We need 40,000 of these a year, two to a box; the same piece serves left and right. It closes one side of a desktop charging box, lets cables out and carries a small watch tray.

Datum: the middle of the wall's length, heights from the box's underside. The box is 165 mm deep with 4 mm corner radii. The wall stands on the floor's edge at 3 mm, and a lid rests on it at 57 mm with up to 50 N. Front and rear walls, 6 mm thick, have their inner faces at ±76.5 mm and reach 2 mm into this wall.

The tray is 58 mm wide and 12 mm thick. Its underside must rest at 37 mm, and two plates below it straddle the wall with 6.4 mm between them. A USB plug, 16 x 8 mm, must pass on either side of the tray, which can shift 0.5 mm. A 10 N load on the tray's tip presses the wall with 20 N.

The tray's saddle settles the thickness: a 6 mm board leaves 0.4 mm of play in the 6.4 mm gap. The wall is laminated bamboo, cut on a CNC router.

A cutout in the top edge, 100 mm wide, has its sill at 37 mm. With the tray in the middle, at least 20.5 mm stays open on each side, 20 mm high under the lid, so a 16 x 8 mm plug passes. The sill's corners have a 3 mm radius, which a 6 mm cutter can leave, and the mouth is rounded by 5 mm. Beyond the mouth's rounding, a flat top 27.5 mm long is left at either end.

Both ends are rebated on the inside, 2 mm deep and 6 mm long, for the front and rear walls. That leaves 4 mm of wood, on which the outside is rounded to the box's 4 mm radius.

The piece is symmetrical about its middle, so one program and one stock item serve both sides. Exposed edges get a 1 mm radius.

CAD program (CadQuery, mm):

```python
"""Side wall."""

import cadquery as cq

BOARD = 6  # sanded to thickness within 0.1
EASE = 1  # radius on free edges
HOUSING = 2  # depth of the corner rebates
DEPTH, CORNER_R = 165, 4
BAND = 3  # the floor's edge that shows under the walls
WALL_TOP = 57
LIP_TOP = 75
CUTOUT_W, SILL, CUTOUT_R, MOUTH_R = 100, 37, 3, 5  # in both side walls
INSIDE_D = DEPTH - 2 * BOARD
DECK_TOP = WALL_TOP + BOARD


def eased_board(outline, above, within):
    """An upright board about y = 0. Its free edges, above a height and within a reach of the middle, are rounded."""
    return (
        outline.extrude(BOARD / 2, both=True)
        .edges()
        .filter(
            lambda e: abs(e.Center().y) > BOARD / 2 - 0.01
            and e.Center().z > above
            and abs(e.Center().x) < within
        )
        .fillet(EASE)
    )


def notched_outline(length, foot, top, sill, notch_w):
    """A board with a round-cornered notch in its top edge."""
    return (
        cq.Workplane("XZ")
        .moveTo(-length / 2, foot)
        .hLineTo(length / 2)
        .vLineTo(top)
        .hLineTo(notch_w / 2 + MOUTH_R)
        .tangentArcPoint((-MOUTH_R, -MOUTH_R))
        .vLineTo(sill + CUTOUT_R)
        .tangentArcPoint((-CUTOUT_R, -CUTOUT_R))
        .hLineTo(-notch_w / 2 + CUTOUT_R)
        .tangentArcPoint((-CUTOUT_R, CUTOUT_R))
        .vLineTo(top - MOUTH_R)
        .tangentArcPoint((-MOUTH_R, MOUTH_R))
        .hLineTo(-length / 2)
        .close()
    )


def corner_rebates():
    width = BOARD + HOUSING
    x = (INSIDE_D + width) / 2
    return (
        cq.Workplane("XY", origin=(0, (BOARD - HOUSING) / 2, 0))
        .pushPoints([(-x, 0), (x, 0)])
        .rect(width, HOUSING)
        .extrude(DECK_TOP)
    )


def side_outline():
    return notched_outline(DEPTH, BAND, WALL_TOP, SILL, CUTOUT_W)


board = eased_board(side_outline(), BOARD, INSIDE_D / 2)
side = DEPTH
housings = corner_rebates()

rounded_block = (
    cq.Workplane("XY", origin=(0, (side - BOARD) / 2, 0))
    .placeSketch(cq.Sketch().rect(side, side).vertices().fillet(CORNER_R))
    .extrude(LIP_TOP)
)

wall = board.intersect(rounded_block).cut(housings)

result = wall
```
